Eight battery leads of 25 A each meet the neutral cable on this conductor, and up to 100 A crosses it from one side to the other. Take the cable's M6 stud, on the centre line, as datum. The leads' M5 ring lugs, 10 mm wide, lie 57 mm to each side at heights of 0, -13, -26 and -39 mm and point outward. Two M4 insulators stand 41 mm to each side at -4 mm. Below are the two pole conductors: each has an arm from 19 to 35 mm out that rises to -33 mm, and a body from 19 to 65 mm out that rises to -64 mm. At least 10 mm of air is needed to them. A hood leaves 68 mm to each side and 11 mm above. All screws are worked from one face. Indoors, natural cooling, 600 a year.

The pole arms stand between the two columns of lugs, so the conductor has to be a yoke: a cross piece above the arms and a leg down each side. I cut it from 3 mm copper.

The cross piece is 24 mm high. At the stud's 6 mm hole 18 mm is left, so 100 A runs at 100 / 54 = 1.9 A/mm². The legs are 16 mm wide, and normally carry 50 A below the cross piece. Air to the pole conductors is 17 mm above them and 14 mm beside the arms.

The eight lug holes are 6.4 mm for M5 clinch nuts, and the stud is pressed in too, so each joint is tightened from the front alone. Corners have 2 mm radii. The flat outline suits laser cutting, and tin plating keeps the bolted contacts from tarnishing.

The model, in CadQuery:

```python
"""Neutral bar. Yoke over both pole bars, with four tails on each leg.

z counts from the floor on which the cabinet stands: the cable's stud, the datum for heights, is at x = 0, z = 821.
"""

import cadquery as cq

CLEAR = {4: 4.5, 5: 5.5, 6: 6.6, 12: 13.5}  # ISO 273 medium
CLINCH = {4: (5.4, 7.9, 2), 5: (6.4, 8.7, 2), 6: (8.7, 11, 4)}  # self-clinching nuts: hole, body, height
TIER_COUNT = 4
BAR_W = 16
BAR_T = 3
BAR_GAP = 17
BAR_R = 2
LUG_X, LUG_Z, LUG_PITCH = 57, 710, 13  # one column of lugs at each side, all pointing outward, where there is no bar
POLE_LUG_ZS = [LUG_Z + k * LUG_PITCH for k in range(TIER_COUNT)]
NEUTRAL_LUG_ZS = [POLE_LUG_ZS[-1] + BAR_W + BAR_GAP + k * LUG_PITCH for k in range(TIER_COUNT)]
POLE_FEED_Z, NEUTRAL_FEED_Z = 780, NEUTRAL_LUG_ZS[-1]
BAR_FIX_X, BAR_FIX_ZS = 41, (POLE_LUG_ZS[-1], POLE_LUG_ZS[0], 817)  # two insulators under each pole bar, then the neutral bar's
SIDES = (-1, 1)


def span(size, middle=0):
    return middle - size / 2, middle + size / 2


def bus_bar(corners, lugs, fixings, feed):
    """Copper plate about y = 0, with holes for the tails' clinch nuts, its insulators and the feed's M6 stud."""
    bar = cq.Workplane("XZ").polyline(corners).close().extrude(BAR_T / 2, both=True).edges("|Y").fillet(BAR_R)
    front = cq.Workplane("XZ", origin=(0, -BAR_T / 2, 0))
    for centres, d in ((lugs, CLINCH[5][0]), (fixings, CLEAR[4]), ([feed], 6)):
        bar = bar.copyWorkplane(front).pushPoints(centres).hole(d)
    return bar


edge, (inner, outer) = BAR_W / 2, span(BAR_W, LUG_X)
low, under, top = NEUTRAL_LUG_ZS[0] - edge, POLE_FEED_Z + edge + BAR_GAP, NEUTRAL_LUG_ZS[-1] + edge
leg = [(inner, under), (inner, low), (outer, low), (outer, top)]

result = bus_bar(
    leg + [(-x, z) for x, z in leg[::-1]],
    [(s * LUG_X, z) for z in NEUTRAL_LUG_ZS for s in SIDES],
    [(s * BAR_FIX_X, BAR_FIX_ZS[2]) for s in SIDES],
    (0, NEUTRAL_FEED_Z),
)
```
